- Guides the front edge of a battery that staff draw out sideways by hand, often daily.
- Datum: the chassis floor's top face, and the battery's centre line.
- Battery: 300 long, 7.9 kg. Its underside is 8 mm above the floor and its sides are 95 from the centre line. Along each lower edge runs a foot, 5 wide and 8 high.
- The floor has two 4.2 mm rivet holes, 84 from the centre line, 120 and 275 from the battery's outer end. Rivet heads stand 2.4 mm high.
- The chassis wall is 89 mm inboard of that outer end. Its opening for the battery reaches 108 from the centre line and cuts the floor back to 99 mm from that end, so the battery's last stretch has no floor under it.
- Load: half the battery, and 14 times that in a kerb fall (estimate).
- Grit and damp.
- One per robot, 1,000 a year.

The battery must slide easily, stay down in a kerb fall, and be carried beyond the chassis wall. A constant section does all three, so this is a 6063 extrusion, sawn to the battery's 300 mm.

A groove 9 mm high holds the 8 mm foot from below, outside and above, with 1 mm of play above and 1 mm outside. The ledge under the foot is solid, 8 mm thick. A 3 mm flange runs from it in under the battery and takes the rivets; their heads end 2.6 mm below the pack.

The free end is about 99 mm long. With half the battery's weight at its tip, as it is drawn out, the moment is 39 N × 99 mm = 3.9 Nm. The section is lopsided and bends sideways too, which leaves a section modulus of some 375 mm³ and gives 10 MPa. In the kerb fall the load is spread along the rail, 546 N over 300 mm; the free end's share makes 8.9 Nm and 24 MPa, far below the alloy's yield.

Hard anodising, 30 µm, resists the grit that the foot drags along.

CAD program (build123d, mm):

```python
"""Front rail. The chassis floor's top face lies at z = 146, the battery's centre line at y = 0 and its outer end at x = -215."""

import math
from build123d import *

ADD = Mode.ADD
CUT = Mode.SUBTRACT
SPINE_Z = 142
SPINE_T = 4
BATTERY_X, BATTERY_HALF, BATTERY_Z = (-215, 85), 95, (154, 256)
RIVET_HOLE = 4.2
RAIL_RIVETS_X, RAIL_RIVETS_Y = (-95, 60), 84


def outline(*points):
    """A polygon; a third number rounds that corner."""
    with BuildSketch() as s:
        Polygon(*[p[:2] for p in points], align=None)
        for radius in {p[2] for p in points if len(p) > 2}:
            spots = [Vector(p[:2]) for p in points if p[2:] == (radius,)]
            fillet([v for v in s.vertices() if any((Vector(v) - p).length < 1e-5 for p in spots)], radius)
    return s.sketch


def discs(d, points=((0, 0),)):
    with BuildSketch() as s:
        with Locations(*points):
            Circle(d / 2)
    return s.sketch


def pad(axis, sketch, start, end, mode=ADD, taper=0):
    plane = {"x": Plane.YZ.offset(start), "y": Plane.XZ.offset(-start), "z": Plane.XY.offset(start)}[axis]
    way = Vector(*[math.copysign(axis == a, end - start) for a in "xyz"])
    extrude(plane * sketch, abs(end - start), dir=way, taper=taper, mode=mode)


def bore(axis, d, points, start, end):
    pad(axis, discs(d, points), start, end, CUT)


def rail_section():
    """In y and z, for the rail ahead of the battery."""
    y, z, floor = BATTERY_HALF, BATTERY_Z[0], SPINE_Z + SPINE_T
    return outline((y - 19, floor), (y + 9, floor), (y + 9, z + 12), (y + 1, z + 12), (y + 1, z + 9), (y + 6, z + 9), (y + 6, z), (y + 1, z), (y + 1, floor + 3), (y - 19, floor + 3))


side = 1

with BuildPart() as p:
    pad("x", rail_section(), side * BATTERY_X[0], side * BATTERY_X[1])
    bore("z", RIVET_HOLE, [(side * x, RAIL_RIVETS_Y) for x in RAIL_RIVETS_X], SPINE_Z, BATTERY_Z[0])

result = p.part
```
